Dirt must stay out of a new air cylinder's two ports until a fitter connects the hoses. He should be able to pull the covers off with greasy fingers and no tool, then throw them away. That makes 40,000 a year.

The port is a G1/8 thread, 8.8 mm across its crests and 6 mm deep from a flat face, with a mouth countersunk to 10.2 mm. The flat face is 14 mm wide and extends about 8 mm from the port's centre along the cylinder. Beyond it the surface lies at least 0.5 mm lower, so nothing stands in the way there, except on the cylinder's nose: its mounting nut begins 11.2 mm from the front port's centre and rises over 4 mm above the flat face. The cover has to stay in through packing and transport, and must not damage the thread or leave pieces in it. It never sees pressure.

A soft push-in plug is enough, since there is no pressure. LDPE gives way to the thread without cutting it and bends without cracking.

The hollow skirt is 8.5 mm across, 4.5 mm long and 0.9 mm thick, so it enters freely and stops short of the port's floor. Six ribs stand out to 9.2 mm at the flange and narrow with the draft. The thread's crests begin 0.7 mm down, under the countersink; the ribs bite 0.18 mm into them there, and 0.13 mm at 2.5 mm deep. They hold by friction; the pull force is to be tested.

A 15.4 mm flange covers the countersunk mouth and rests on the flat face. From it an open tab lies along the cylinder, 11 mm wide, reaching 24 mm from the centre. On the front port it must point over the barrel, since toward the nose it would strike the nut. Its end carries a bar 2.8 mm high, which a slippery finger can catch and lift, so the plug peels out from one side.

The skirt has 1.5° of draft and a small root radius. The mould parts under the flange.

The model, in CadQuery:

```python
"""Port plug. z = 0 lies on the port's seat; the tab points along +X."""

from math import radians, tan
import cadquery as cq

PORT_CORE = 8.8
PLUG_D, PLUG_T = 15.4, 1.1
DIMPLE_D, DIMPLE_DEPTH, PIP_D = 6.5, 0.25, 2
TAB_W, TAB_L, TAB_T, TAB_ARM_W, TAB_R = 11, 24, 0.9, 2.2, 0.8
GRIP_W, GRIP_H = 2.5, 2.8
SKIRT_D, SKIRT_L, SKIRT_WALL = 8.5, 4.5, 0.9
RIBS, RIB_W, RIB_D, RIB_L = 6, 0.8, PORT_CORE + 0.4, 2.5  # they bite into the crests of the port's thread
ROOT_R = 0.3
DRAFT = 1.5


def section(points):
    """Half a section through the Z axis, from (radius, z) corners."""
    return cq.Workplane("XZ").polyline(points).close()


lean = SKIRT_L * tan(radians(DRAFT))

# open pull tab with its grip bar
tab = (
    cq.Workplane("XY")
    .box(TAB_L, TAB_W, TAB_T, centered=(False, True, False))
    .edges("|Z and >X")
    .fillet(TAB_R)
    .cut(
        cq.Workplane("XY").box(
            TAB_L - GRIP_W, TAB_W - 2 * TAB_ARM_W, TAB_T, centered=(False, True, False)
        )
    )
)
grip = (
    cq.Workplane("XY", origin=(TAB_L - GRIP_W / 2, 0, TAB_T))
    .placeSketch(cq.Sketch().rect(GRIP_W, TAB_W).vertices().fillet(TAB_R))
    .extrude(GRIP_H - TAB_T, taper=DRAFT)
)

# flange, dimple and pip
flange = cq.Workplane("XY").circle(PLUG_D / 2).extrude(PLUG_T)
dimple = (
    cq.Workplane("XY", origin=(0, 0, PLUG_T))
    .circle(DIMPLE_D / 2)
    .circle(PIP_D / 2)
    .extrude(-DIMPLE_DEPTH)
)
plug = tab.union(grip).union(flange).cut(dimple)

# hollow skirt and its ribs
inside = SKIRT_D / 2 - SKIRT_WALL
skirt = section(
    [(inside - lean, 0), (SKIRT_D / 2, 0), (SKIRT_D / 2 - lean, -SKIRT_L), (inside, -SKIRT_L)]
).revolve(360, (0, 0, 0), (0, 1, 0))
root = SKIRT_D / 2 + ROOT_R
plug = (
    plug.union(skirt)
    .edges(cq.selectors.BoxSelector((-root, -root, -0.1), (root, root, 0.1), boundingbox=True))
    .fillet(ROOT_R)
)
rib = section(
    [
        (inside + lean, 0),
        (RIB_D / 2, 0),
        (RIB_D / 2 - lean * RIB_L / SKIRT_L, -RIB_L),
        (inside + lean, -SKIRT_L),
    ]
).extrude(RIB_W / 2, both=True)
for k in range(RIBS):
    plug = plug.union(rib.rotate((0, 0, 0), (0, 0, 1), k * 360 / RIBS))

result = plug
```
